The crew of a cleaning robot swaps its battery in the field, from above, often without a clear view of the bottom. This part locates the battery on the chassis floor. Datum: middle of the floor under the battery.

- Battery: 160 × 270 × 106 mm, 8 kg, standing on four rubber pads, 5 mm high, glued to this part. It is held by a 25 mm strap, 1.2 mm thick, that crosses it at x 46, parallel to the 270 mm side.
- Floor: clearance holes for M5 at x ±55, y ±80, reached only from below.
- A plug sits on the battery's −x face; its ring reaches down to 60 mm above the floor.
- An electronics box stands at x 92.
- The robot works on 15 degree slopes and may be carried on edge, so the battery's 78 N can act sideways.
- Rain gets in and must run out.
- 200 a year.

A battery lowered blind needs a funnel, then a close fit. The tray is 161 × 271 mm inside, 0.5 mm clear all round. Its walls stand upright for 24 mm, then flare outward by 6 mm at 30 degrees. The rim ends 35 mm up, well under the plug, and 4 mm short of the electronics box.

1.52 mm sheet in 5052 is enough, as 78 N against a wall that low is a small load. It is laser-cut, the rim bent first and the walls after it. The walls stop short of each other at the corners; the bends need that room in folding, and water drains there.

The strap passes through a window in each short wall, 30 mm wide and from 21.5 to 28 mm up, and loops round the rim, which is whole above it. A slot lower down, in the upright wall, couldn't be threaded: the strap's inner leg, 1.2 mm thick, would have only 0.5 mm beside the battery. Behind the rim the flare leaves it at least 2 mm, even with the battery hard against that wall. Four M5 clinch nuts take the screws from below. They stand 2 mm high, so the battery on its 5 mm pads clears them.

The model, in OpenSCAD:

```openscad
// Battery tray. Four walls with a flared rim.

$fn = 96;

COVER_T = 1.52;  // 5052 sheet of the tray
RELIEF = 2.5;  // notch beside a bend that ends inside a blank
CLINCH_D = 6.4;  // shank
BATTERY = [160, 270, 106];
STRAP_X = 46;
STRAP_W = 25;
WINDOW_TOP = 28;  // the strap loops round the rim above it, where the flare gives it room
// the flared rim guides the battery in
TRAY_H = 24;
TRAY_FLARE = 6;
FLARE_ANGLE = 30;
TRAY_SCREWS = [for (i = [-1, 1], j = [-1, 1]) [i * 55, j * 80]];

t = COVER_T;
rim = TRAY_H + TRAY_FLARE / tan(FLARE_ANGLE);
length = BATTERY[0] + 2 * t + 1;
width = BATTERY[1] + 2 * t + 1;
eps = 0.01;

// Points of an arc about c, from angle a to angle b.
function arc(c, r, a, b) =
    let (n = ceil($fn * abs(b - a) / 360))
    [for (i = [0 : n]) let (w = a + (b - a) * i / n) c + r * [cos(w), sin(w)]];

// The section of a sheet span wide outside, folded with an inside radius of one thickness.
module strip(span) {
    x = span / 2;
    fold = [x - 2 * t, 2 * t];
    flare = [x + t, TRAY_H - t * tan(FLARE_ANGLE / 2)];
    tip = [x + TRAY_FLARE, rim];

    for (side = [0, 1])
        mirror([side, 0])
            polygon(concat(
                [[-eps, 0]],
                arc(fold, 2 * t, 270, 360),
                arc(flare, t, 180, 180 - FLARE_ANGLE),
                [tip, tip + t * [-cos(FLARE_ANGLE), sin(FLARE_ANGLE)]],
                arc(flare, 2 * t, 180 - FLARE_ANGLE, 180),
                arc(fold, t, 360, 270),
                [[-eps, t]]
            ));
}

module holes(points, d, depth) {
    for (p = points)
        translate([p[0], p[1], -eps])
            cylinder(d = d, h = depth + 2 * eps);
}

difference() {
    union() {
        rotate([90, 0, 0])
            linear_extrude(height = width - 4 * t, center = true)
                strip(length);
        rotate([90, 0, 90])
            linear_extrude(height = length - 4 * t, center = true)
                strip(width);
    }

    // strap windows
    translate([STRAP_X - (STRAP_W + 5) / 2, -width, TRAY_H - RELIEF])
        cube([STRAP_W + 5, 2 * width, WINDOW_TOP - TRAY_H + RELIEF]);

    holes(TRAY_SCREWS, CLINCH_D, t);
}
```
